- Spaces 25 support blades across a laser cutter's bed, and stiffens the cross tube that they rest on.
- Datum: the tube's top face, at mid-length.
- Cross tube: steel, 30 x 30 x 2 mm, 942 mm long between the bed's side tubes. This part lies against its inner face.
- Blades: 4 mm thick, 25 mm high, 38 mm apart, resting on the tube's top. They drop in and lift out by hand. A honeycomb lies on them and must touch nothing else.
- Load: 200 N spread along the tube, which is carried at points 972 mm apart; the lift arms bend each end with another 16 N m. Tube and part together may sag 0.2 mm.
- Lift arms lie below both ends, from 462 mm outward, with their tops at 30 mm under the datum.
- Heat, smoke and sparks.
- 1,000 a year.

The tube alone has 29,400 mm⁴ and would sag 0.40 mm under the spread load, so the comb has to work as a web. A 2 mm plate reaching 70 mm below the blades raises the joined section to about 121,000 mm⁴. The sag becomes 5 x 200 x 972³ / (384 x 205,000 x 121,000) = 0.10 mm, and the arms' bending adds 0.08 mm.

Bending falls off toward the ends, where the lift arms are in the way. Over the last 100 mm the web tapers to 20 mm deep and clears the arms by 6 mm.

Above the tube stand 15 mm of teeth with slots 4.4 mm wide, so a 4 mm blade has 0.4 mm play. The teeth end 10 mm below the blades' tops and can't touch the honeycomb. The comb is 938 mm long, 2 mm short of the side tube at each end.

S235 stands the heat and welds to the tube. It is laser cut.

The part in CadQuery (millimetres):

```python
"""Blade comb."""

import cadquery as cq

WALL = 2
SMALL_TUBE = 30
TABLE = (1000, 730, 22)
BLADE, BLADES, BLADE_PITCH = (4, 25, 720), 25, 38
COMB_WEB, COMB_END, COMB_TAPER = 70, 20, 100  # a comb's depth under its slots, in the middle and over the lift arms
TABLE_PLAY = 1
BED_X = (TABLE[0] - SMALL_TUBE) / 2 + TABLE_PLAY

end = BED_X - SMALL_TUBE / 2 - 2
half = [(end - COMB_TAPER, -COMB_WEB), (end, -COMB_END), (end, 15)]
slots = (
    cq.Workplane("XY", origin=(0, 15 / 2, 0))
    .rarray(BLADE_PITCH, 1, BLADES, 1)
    .box(BLADE[0] + 0.4, 15, WALL)
)

result = (
    cq.Workplane("XY")
    .workplane(offset=-WALL / 2)
    .polyline(half + [(-x, y) for x, y in half[::-1]])
    .close()
    .extrude(WALL)
    .cut(slots)
)
```
